The base drive of a robot needs a gear on its motor's shaft, meshing with a 78-tooth spur wheel of module 3 and 20° pressure angle at 150 mm centres. Measured from the motor's flange, the shaft is 32 mm across from a shoulder at 6 mm to its end at 59.5 mm, with a 10 × 8 × 50 key; an end screw and washer clamp the gear at 60 mm. The wheel's teeth lie between 34 and 60 mm. Motor and gear go in together through an 80 mm hole. The motor gives 39 N m, and 100 N m at peak, reversing at up to 3,400 rpm in grease, for years of three-shift work. Build rate: 300 robots a year, with one such gear in each.

Centre distance and wheel fix the count: 2 × 150 / 3 − 78 = 22 teeth. The tips are then 72 mm across and pass the 80 mm hole.

At peak the teeth carry 100 / 0.033 = 3,030 N. Over a 26 mm face that is about 3,030 / (26 × 3 × 0.33) = 118 MPa at the root, which is modest. Wear over years of reversing is the harder demand, so I use 16MnCr5, hobbed and case-hardened to 60 HRC. The bore is ground afterwards, because hardening moves it.

The teeth start 28 mm from the shaft's shoulder, so a plain 50 mm hub fills that length. It is smaller than the 58.5 mm root circle, so the hob runs out freely. The hub also lets the full key work: 6,250 N on 3 × 40 mm is 52 MPa. About 9 mm of metal stays between keyway and tooth root.

The part in CadQuery (millimetres):

```python
"""Pinion 1."""

import math
import cadquery as cq

shaft, shaft_length, shoulder, key = 32, 60, 6, (10, 8, 50)
module, teeth, face, hub = 3, 22, 26, 50
KEYWAY = {6: (3.5, 2.8), 8: (4, 3.3), 10: (5, 3.3)}  # DIN 6885: depth in the shaft and in the hub
BACKLASH, PRESSURE_ANGLE = 0.12, 20


def polar(r, angle):
    return r * math.cos(math.radians(angle)), r * math.sin(math.radians(angle))


def teeth_outline(module, teeth):
    """Involute teeth, one of them on x."""
    pitch = module * teeth / 2
    base, tip, root = pitch * math.cos(math.radians(PRESSURE_ANGLE)), pitch + module, pitch - 1.25 * module

    def involute(r):
        angle = math.acos(min(base / r, 1))
        return math.degrees(math.tan(angle) - angle)

    def flank(r, k, way):
        return polar(r, 360 * k / teeth + way * (90 / teeth - math.degrees(BACKLASH / 2 / pitch) + involute(pitch) - involute(r)))

    radii = [max(base, root) + (tip - max(base, root)) * f for f in (0, 0.1, 0.3, 0.6, 1)]
    outline = cq.Workplane("XY").moveTo(*flank(root, 0, -1))
    for k in range(teeth):
        if base > root:
            outline = outline.lineTo(*flank(base, k, -1))
        outline = (
            outline.spline([flank(r, k, -1) for r in radii[1:]], includeCurrent=True)
            .threePointArc(polar(tip, 360 * k / teeth), flank(tip, k, 1))
            .spline([flank(r, k, 1) for r in radii[-2::-1]], includeCurrent=True)
        )
        if base > root:
            outline = outline.lineTo(*flank(root, k, 1))
        outline = outline.threePointArc(polar(root, 360 * (k + 0.5) / teeth), flank(root, k + 1, -1))
    return outline.close()


teeth_from = shaft_length - face
tip = module * (teeth + 2) / 2

# A half section (r, z), to be revolved about z
blank = (
    cq.Workplane("XZ")
    .polyline([
        (hub / 2 - 0.5, shoulder),
        (hub / 2, shoulder + 0.5),
        (hub / 2, teeth_from),
        (tip - 1, teeth_from),
        (tip, teeth_from + 1),
        (tip, shaft_length - 1),
        (tip - 1, shaft_length),
        (shaft / 2 + 0.5, shaft_length),
        (shaft / 2, shaft_length - 0.5),
        (shaft / 2, shoulder + 0.4),
        (shaft / 2 + 0.4, shoulder),
    ])
    .close()
    .revolve(360, (0, 0, 0), (0, 1, 0))
)

keyway = cq.Workplane("XY").box(
    shaft / 2 + KEYWAY[key[0]][1], key[0] + 0.02, shaft_length, centered=(False, True, False)
)

pinion = teeth_outline(module, teeth).extrude(shaft_length).intersect(blank).cut(keyway)

result = pinion
```
